- An electrical terminal on a toy's supply brick that also serves as a building stud. Heights are from the top of the circuit board inside.
- Board: 1.0 mm thick, with a 1.8 mm hole on the terminal's axis and its contact pad around it. The post must carry 0.5 A from there and help to hold the board.
- Plastic ledge: 1.2 mm thick, top face at 5.0 mm. A hole may be made through it to suit.
- Above the ledge the nearest wall is 4.4 mm from the axis.
- Below the ledge two plastic ribs reach down to the board and keep it from rising. Their nearest corners are 2.0 mm from the axis.
- A brick set on the post must rest at 11.2 mm, level with the roof, and grip it like a standard stud, 4.8 mm across and 1.7 mm high.
- Load: 50 N straight down, and the pull of bricks taken off.
- Children handle it: no sharp edges, lead under 90 ppm, no tarnish.
- 40,000 a year.

It has to conduct, take wear and hold in plastic. Brass turned from bar does all three, and every feature can be made on a lathe. The bar must be certified for the lead limit. Nickel plating keeps the surface bright.

The top is a stud of 4.82 mm, 1.7 mm high. Below it a 5.5 mm bead gives the brick its seat at 11.2 mm. The shank between bead and ledge is 5 mm.

A second 5.5 mm collar stands on the ledge and takes the press: 50 N on the ring between 4.4 and 5.5 mm is about 6 MPa on the plastic. Under it a 4.4 mm knurl, 0.8 mm long, is pressed into the ledge and resists turning. It stops 0.4 mm short of the ledge's underside: run right through, it would cut about 0.2 mm into the corners of the two ribs. The 45° taper under it clears them by over 0.1 mm.

The foot narrows to 3.2 mm and ends on the board's pad. It is tapped M1.6, 4 mm deep, so that a screw from below clamps the board, makes the contact and holds the post against pull. The drilled core runs on to 5.2 mm to give the tap room. The edges are chamfered.

CAD program (build123d, mm):

```python
"""Post."""

import math
from build123d import *

PLATE = 3.2
BRICK = 3 * PLATE
SOCKET = 4.8  # room for a stud between walls, tubes and pins
GRIP = 0.02  # interference of the stud in a brick, for a hand's force; brick moulds hold 0.01
STUD_D = SOCKET + GRIP
STUD_H = 1.7
CUBE_H = 2 * BRICK
LEDGE_Z = 13
BOARD_Z, BOARD_T = 7, 1.0
BOARD_TOP = BOARD_Z + BOARD_T
POST_D, POST_BEAD_D, POST_BEAD_H, POST_COLLAR_H, POST_EDGE = 5, 5.5, 0.7, 0.3, 0.3
POST_KNURL_D = 4.4
POST_KNURL_L = 0.8  # ends inside the ledge, so that the taper under it clears the ribs
POST_NECK_D = 3.2
POST_THREAD = 1.6
POST_THREAD_L = 4
POST_CORE_D = 1.25
POST_CORE_L = 5.2


def post_outline():
    """Radius and height of a post from its top to its foot; z = 0 is the board's top. The top is a stud and the bead its seat; the collar stands on the shell's ledge."""
    bead, ledge = CUBE_H - BOARD_TOP, LEDGE_Z - BOARD_TOP
    top, rise, knurl, small = bead + STUD_H, (POST_BEAD_D - POST_D) / 2, ledge - POST_KNURL_L, POST_EDGE / 2
    return [(STUD_D / 2 - POST_EDGE, top), (STUD_D / 2, top - POST_EDGE), (STUD_D / 2, bead), (POST_BEAD_D / 2, bead - rise), (POST_BEAD_D / 2, bead - POST_BEAD_H),
            (POST_D / 2, bead - POST_BEAD_H - rise), (POST_D / 2, ledge + POST_COLLAR_H + rise), (POST_BEAD_D / 2, ledge + POST_COLLAR_H), (POST_BEAD_D / 2, ledge),
            (POST_KNURL_D / 2, ledge), (POST_KNURL_D / 2, knurl), (POST_NECK_D / 2, knurl - (POST_KNURL_D - POST_NECK_D) / 2), (POST_NECK_D / 2, small), (POST_NECK_D / 2 - small, 0)]


outline, point = post_outline(), POST_CORE_D / 2 / math.tan(math.radians(59))
with BuildPart() as post:
    with BuildSketch(Plane.XZ):
        Polygon((0, outline[0][1]), *outline, (POST_THREAD / 2, 0), (POST_THREAD / 2, POST_THREAD_L), (POST_CORE_D / 2, POST_THREAD_L),
                (POST_CORE_D / 2, POST_CORE_L), (0, POST_CORE_L + point), align=None)
    revolve(axis=Axis.Z)

result = post.part
```
